The front of a machine cabinet has an opening through which a swarf drawer is emptied. Design the removable cover for it, 30 a year.

x from the cabinet's middle, z from the floor.
- The opening is 940 wide, from z 215 to 855, with upper corners of radius 70. The cover lies on the outside of the sheet around it.
- It hangs by two weld-on pins in keyholes at x ±486, z 690, and is lifted 7 mm to unhook. M5 nuts are pressed into the surrounding sheet at x ±487, z 301 and 763.
- Two bought bridge handles, screw centres 122 upright, M6, go at x ±396, centred on z 498.

One person takes it off, so stay under 15 kg. Hands run along its edges every day. It is the largest surface that the customer sees from the front.

A flat sheet is enough, because the cabinet's front backs it all round. It measures 1,000 × 700 and laps the opening by 30 mm on every side. The upper corners have a radius of 100, which keeps that lap even round the opening's 70.

In 2 mm DC01 it weighs 1,000 × 700 × 2 × 7.85e-6 = 11 kg, so one person can lift it by two handles. There are no flanges: folded edges would stand against the front sheet.

The laser cuts outline and holes in one go: four of 5.5 mm for the M5 screws and four of 6.6 for the handles. Its edges are sharp, and the sheet is too big to tumble, so they are brushed and broken by 0.25 mm. That protects hands and helps the powder coat hold at the rim.

The hanging pins are welded to the back before coating, so the front has no heads there.

CAD program (CadQuery, mm):

```python
"""Service panel."""

import cadquery as cq

SHEET = 2
EDGE_BREAK = 0.25  # the covers' cut edges are brushed off before the powder goes on
FRONT_HANDLE_PITCH = 122
PANEL_X = 500
PANEL_Z = (185, 885)
PANEL_R = 100
PANEL_SCREWS = [(s * 487, z) for s in (-1, 1) for z in (301, 763)]
FRONT_HANDLES = [(-396, 498), (396, 498)]
CLEARANCE = {5: 5.5, 6: 6.6}  # screw size: hole diameter

panel = (
    cq.Workplane("XZ")
    .center(0, sum(PANEL_Z) / 2)
    .rect(2 * PANEL_X, PANEL_Z[1] - PANEL_Z[0])
    .extrude(SHEET)
    .edges("|Y and <Z")
    .fillet(3)
    .edges("|Y and >Z")
    .fillet(PANEL_R)
    .faces("|Y")
    .edges()
    .chamfer(EDGE_BREAK)
)

panel = (
    panel.copyWorkplane(cq.Workplane("XZ", origin=(0, -SHEET, 0)))
    .pushPoints(PANEL_SCREWS)
    .hole(CLEARANCE[5])
    .pushPoints([(x, z + s * FRONT_HANDLE_PITCH / 2) for x, z in FRONT_HANDLES for s in (-1, 1)])
    .hole(CLEARANCE[6])
)

result = panel
```
